A stack of up to 100 glass slides lies on a feed roller, which must pull out the bottom one in a single turn. Design the roller's tyre. It is bonded to a hub with a 10 mm spigot, whose shoulder stands 7 mm right of the slide's middle. The roller's axis is 11 mm below the slide path. The tyre carries 3 N and must pull well over the 2.1 N of drag. Each turn has to move the slide at least 55.8 mm, to the next rollers.

Between feeds the stack rests on a sill 10.65 mm above the axis, whose edge is 8.5 mm left of the slide's middle. The magazine is then drawn out over the roller, and the tyre must not touch the glass. Make 400 a year, for a dry room.

Grip comes first. Soft silicone, about 40 Shore A, should reach a friction of 1.5 on clean glass: 1.5 x 3 = 4.5 N, twice the drag. I press it in a simple mould that parts at the edge of the tread, so the flash stays off the running surface.

The axis height makes it 22 mm across. It is 14 wide, from the hub's shoulder to 1.5 mm short of the sill.

A round tyre would always touch the stack, so one side has a flat. It must be deeper than 0.35 to drop below the sill. Beyond about 1.9 the remaining tread would be too short for the stroke. At 1.2 it parks 0.85 under the glass, and the tread still covers 306 degrees, or 58.7 mm.

The bore is 10.04, which leaves a thin film for the adhesive. Chamfers of 0.4 ease the rims.

CAD program (CadQuery, mm):

```python
"""Feed tyre. It is bonded with its flat in line with its hub's set screw."""

import cadquery as cq

ROLLER_D = 16
TYRE_EDGE = 0.4
ROLLER_SPIGOT = 10
TYRE_PLAY = 0.04
FEED_D, FEED_W, FEED_FLAT = 22, 14, 1.2


def tyre(width, bore_d, d=ROLLER_D):
    return (
        cq.Workplane("XY")
        .circle(d / 2)
        .extrude(width / 2, both=True)
        .edges("%CIRCLE")
        .chamfer(TYRE_EDGE)
        .faces(">Z")
        .workplane(origin=(0, 0, 0))
        .hole(bore_d)
    )


sleeve = tyre(FEED_W, ROLLER_SPIGOT + TYRE_PLAY, FEED_D).cut(
    cq.Workplane("XY").box(2 * FEED_FLAT, FEED_D, FEED_W).translate((FEED_D / 2, 0, 0))
)

result = sleeve
```
